- Purpose: seals a turning shaft, 14.94 across, where it leaves a vacuum valve.
- Datum: the sleeve's inner end, which rests on the floor of a 22 mm bore in the valve body. That bore is 18 deep.
- From 26 on, a 28 mm bore in the drive's housing surrounds the sleeve, which must centre it.
- At 30 the sleeve backs a ball bearing, 28 outside. It may touch only the outer ring, outside 25 across. A circlip 1 thick turns just in front of the bearing; its lugs sweep 21.5.
- Seals in stock: O-rings 14.8 × 2.4 for the shaft, two in series, and 19 × 2 for the body. Squeeze 10 to 16 percent moving, 20 to 28 static.
- Vacuum at the inner end, air at the outer, 150 °C.
- With the housing off, a fitter must be able to pull it out. 200 a year.

Three grooves have to share a wall only 3.4 mm thick. Both kinds come out with a 19 mm root: the shaft rings get (19 − 14.94) / 2 = 2.03 mm, a 15 percent squeeze, and the static ring (22 − 19) / 2 = 1.5 mm, 25 percent. One above the other they would cut the sleeve in two. They are therefore staggered, the shaft rings at 3.5 and 14 mm and the static one at 9, with at least 2 mm between them lengthwise.

The outer end is a collar, 27.96 across and 3.5 long. It centres the housing, backs the bearing and stands 8.5 mm off the body, where fingers or a puller can grip it. A recess 25 across and 1.5 deep clears the circlip and leaves only the outer ring in contact.

The sleeve is turned from 304 bar, with bore and outside in one chucking so that the seals run true. The 15.2 bore stays off the shaft.

The model, in CadQuery:

```python
"""Seal sleeve."""

import cadquery as cq

EDGE = 0.5
SLIP_FIT = 0.02
SLEEVE_D = 22
SLEEVE_BORE = 15.2
SLEEVE_L = 30
COLLAR_L, COLLAR_RECESS = 3.5, 1.5  # the collar centres the drive's housing, backs the bearing and is the grip to draw the sleeve by
SEAL_GROOVE = 19
SEAL_W = 3.2
SEALS_AT = (3.5, 14)
STATIC_ROOT = 19
STATIC_W = 2.7
STATIC_AT = 9
BEARING_D = 28
ABUTMENT_D = 25  # across the recess, so that the collar bears on the bearing's outer ring only

sleeve = (
    cq.Workplane("XY")
    .circle(SLEEVE_D / 2 - SLIP_FIT)
    .extrude(SLEEVE_L)
    .faces(">Z")
    .workplane()
    .circle(BEARING_D / 2 - SLIP_FIT)
    .extrude(-COLLAR_L)
    .faces(">Z")
    .workplane()
    .cboreHole(SLEEVE_BORE, ABUTMENT_D, COLLAR_RECESS)
    .faces("<Z")
    .edges()
    .chamfer(EDGE)
)

static_groove = (
    cq.Workplane("XY")
    .workplane(offset=STATIC_AT)
    .circle(SLEEVE_D / 2)
    .circle(STATIC_ROOT / 2)
    .extrude(STATIC_W / 2, both=True)
)
seal_grooves = (
    cq.Workplane("XY")
    .pushPoints([(0, 0, z) for z in SEALS_AT])
    .cylinder(SEAL_W, SEAL_GROOVE / 2)
)

result = sleeve.cut(static_groove).cut(seal_grooves)
```
